This cover closes the back of a robot joint over its encoder, board and plugs, which lie within 47 mm of the axis and 21.6 mm of the joint face; 300 are needed a year. Measured back from that face, it locates on a spigot 95.92 mm across and 2 mm long, three M3 x 30 screws enter threads that start at 2 mm on an 84 mm circle, and a 20 x 28 x 4 mm lip seal must run true to the spigot on a turning tube that ends at 26.5 mm. Two 7.5 mm cables leave sideways, 35° anticlockwise from one screw as seen from the joint side, in a slide-in grommet for a slot 26 mm wide and 11.5 mm deep in a 3 mm wall, and must stay in place when the cover comes off. The motor's 100 V wires run inside, so the cover must be earthed to the joint's housing, through bare metal at the joint face and under the screw heads.

The seal has to run true to the spigot, so I turn the cover from 6061 bar and bore both seats in one chucking. The bore is a straight 96 mm with no step for a plug to catch on when the cover is pulled off. With the grommet's 3 mm wall, the outside becomes 102 mm.

The floor starts 22 mm back, 0.4 mm clear of the contents. It is 5 mm thick: 4 mm for the seal and a 1 mm lip behind it. The lip's 22 mm hole leaves 1 mm round the tube, whose end stays 0.5 mm inside the rear face.

The screw heads sink 3.2 mm into the floor, which leaves 1.8 mm under them and 8.2 mm of screw in the threads. The cable slot is open at the joint edge, so the cover slides off rearward and leaves grommet and cables behind. Paint covers the outside; the fits, the joint face and the screw heads' seats are masked, as the last two earth the cover.

CAD program (CadQuery, mm):

```python
"""Rear cover. z = 0 is its rear face; the joint face looks up at z = 27."""

import cadquery as cq

CLEAR = {2.5: 2.9, 3: 3.4, 4: 4.5, 5: 5.5}
COUNTERBORE = {3: 6.2, 4: 7.5}
LEAD, EDGE = 0.5, 0.3  # lead-in chamfer, broken edge
CAN_D = 102
Z_CASE = 27
SLEEVE_D = 20
REAR_SCREWS, Z_REAR_SCREW = (84, 3, 10), 3.2  # pitch circle, number of holes, angle of the first
REAR_SEAL = (SLEEVE_D, 28, 4)
Z_REAR_SEAL = 1
CAN_ID = 96
REAR_FLOOR = 5
EXIT_ANGLE = 165
NOTCH_W = 26
Z_NOTCH = 15.5
REAR_COVER = [
    (SLEEVE_D + 2, 0, EDGE), (CAN_D, 0, LEAD), (CAN_D, Z_CASE, EDGE), (CAN_ID, Z_CASE, 0.7), (CAN_ID, REAR_FLOOR),
    (REAR_SEAL[1], REAR_FLOOR, LEAD), (REAR_SEAL[1], Z_REAR_SEAL), (SLEEVE_D + 2, Z_REAR_SEAL)]


def half_section(corners):
    """The outline that a round piece is revolved from."""
    points = [cq.Vector(corner[0] / 2, corner[1], 0) for corner in corners]
    outline = []
    for i, corner in enumerate(corners):
        point = points[i]
        if len(corner) == 3:
            for neighbour in (points[i - 1], points[(i + 1) % len(points)]):
                outline.append(point + (neighbour - point).normalized() * corner[2])
        else:
            outline.append(point)
    return outline


cover = (
    cq.Workplane("XZ")
    .polyline(half_section(REAR_COVER)).close()
    .revolve(360, (0, 0, 0), (0, 1, 0))
)

circle, count, first = REAR_SCREWS
cover = (
    cover.copyWorkplane(cq.Workplane("XY"))
    .polarArray(circle / 2, first, 360, count).circle(CLEAR[3] / 2).cutBlind(REAR_FLOOR)
    .polarArray(circle / 2, first, 360, count).circle(COUNTERBORE[3] / 2).cutBlind(Z_REAR_SCREW)
)

# cable notch
notch = (
    cq.Workplane("XY")
    .box(12, NOTCH_W, Z_CASE, centered=(True, True, False))
    .translate((CAN_ID / 2, 0, Z_NOTCH))
    .rotate((0, 0, 0), (0, 0, 1), EXIT_ANGLE)
)

result = cover.cut(notch)
```
